Four supports hold up the plastic deck under a delivery robot's lowest shelf, and the removable hatch on top of it.

What it meets:
- A metal plate 6 mm thick below, with 4.5 mm holes at 105 mm across and 95 mm along from the robot's axis. M4 x 12 screws come up through it.
- The deck, whose underside is flat and level 146.2 mm above that plate, with 5.5 mm holes.
- M4 x 12 screws from above. They pass a sealing washer, the hatch and the deck, 5.6 mm in all, and must also hold the hatch's seal down.

A hand that wipes the deck may press with 200 N on one support. Technicians open the hatch from time to time. Electronics and cables stand close by, so keep it slim. The yearly need is 9,600.

A plain round post with a thread in each end does the whole job, and being the same at both ends it can't go in the wrong way. I turn it from 6061-T6 bar: face both ends to 146.2, chamfer them by 0.5 and tap them.

The diameter follows from the deck's 5.5 mm hole. A 12 mm bar has a face 11 across inside its chamfer, so the plastic rests on a ring nearly 3 mm wide. Strength doesn't decide: 200 N on the bar's 113 mm² is under 2 MPa, and stays just under it on the 100 mm² left once the small threaded core is taken off.

Both threads are M4, 11 deep, with the drill running to 15. The upper screw reaches 6.4 into the post and the lower one 6, so neither comes near the thread's end and both pull up fully. Since all four posts are faced to one length, the deck lies level and its seal is pressed evenly.

The part in CadQuery (millimetres):

```python
"""Deck post."""

import math
import cadquery as cq

LINER_WALL = 2.8
RING_Z = 399
DECK_Z = 548
DRILL_POINT = 118
POST_CHAMFER = 0.5


def tap_drill(d):
    return {3: 2.5, 4: 3.3, 5: 4.2, 6: 5, 8: 6.8}[d]


def blind_depths(d):
    """Depths of the thread and of the drill's full diameter."""
    return 2.5 * d + 1, 2.5 * d + 5


def blind_hole(d):
    """A tapped blind hole that runs along +z from z = 0 and ends in the drill's point."""
    thread, depth = blind_depths(d)
    core = tap_drill(d) / 2
    point = depth + core / math.tan(math.radians(DRILL_POINT / 2))
    return (
        cq.Workplane("XZ")
        .polyline([(0, 0), (d / 2, 0), (d / 2, thread), (core, thread), (core, depth), (0, point)])
        .close()
        .revolve(360, (0, 0), (0, 1))
    )


def post(d, length, thread):
    hole = blind_hole(thread)
    return (
        cq.Workplane("XY")
        .circle(d / 2)
        .extrude(length)
        .edges("%CIRCLE")
        .chamfer(POST_CHAMFER)
        .cut(hole)
        .cut(hole.mirror("XY").translate((0, 0, length)))
    )


DECK_POST = (12, DECK_Z - LINER_WALL - RING_Z, 4)

result = post(*DECK_POST)
```
